- Presents a gripper's signal and air sockets on the front of a robot's ram, and comes off together with both.
- Datum: centre of an upright slot in the ram's wall, 70 mm high and 40 mm wide, with round ends.
- Ram: 140 mm wide, 4 mm wall, M5 threads 48 mm above and below the datum.
- Sockets: two, each with an M20 × 1.5 body and a 26 mm hexagon outside; their backs and lines go in through the slot.
- A spanner must turn each hexagon.
- Load: take 100 N when a plug is pulled.
- Scale and dust must stay out of the slot.
- 40 a year.

The slot decides the spacing. With the sockets 36 mm apart, their 20 mm bodies reach 28 mm from the centre and pass into the 35 mm half-length of the slot. Their 26 mm hexagons still stand 6 mm apart, corner to corner, for a spanner.

The plate is 120 × 60 mm, so it covers the slot by 10 mm at each side and 25 mm at each end. Two 5.5 mm holes, 96 mm apart, take M5 screws outside the slot, and undoing these frees both lines at once.

It is laser-cut from 6 mm S235. That gives the M20 × 1.5 threads four turns in the plate, enough for hand-pulled plugs, so no nut has to be held inside the ram. The corners have an 8 mm radius because hands work here. Powder coating protects the plate, with the threads masked.

CAD program (OpenSCAD, mm):

```openscad
// Socket plate. Comes off with both sockets and their lines.
// Its x axis points up the ram, and its back lies on the ram's wall at z = 0.

$fn = 96;

clear_5 = 5.5;
window_r = 8;
socket_plate = [120, 60, 6];
socket_plate_screws = 96;
tool_sockets = 36;
eps = 0.01;

function pair(dx, x = 0, y = 0) = [[x - dx / 2, y], [x + dx / 2, y]];

// Holes right through.
module holes(d, spots, thickness) {
    for (spot = spots)
        translate([spot[0], spot[1], -eps])
            cylinder(d = d, h = thickness + 2 * eps);
}

module plate(length, width, thickness, corner = 3) {
    linear_extrude(thickness)
        offset(r = corner)
            square([length - 2 * corner, width - 2 * corner], center = true);
}

difference() {
    plate(socket_plate[0], socket_plate[1], socket_plate[2], corner = window_r);
    holes(20, pair(tool_sockets), socket_plate[2]);
    holes(clear_5, pair(socket_plate_screws), socket_plate[2]);
}
```
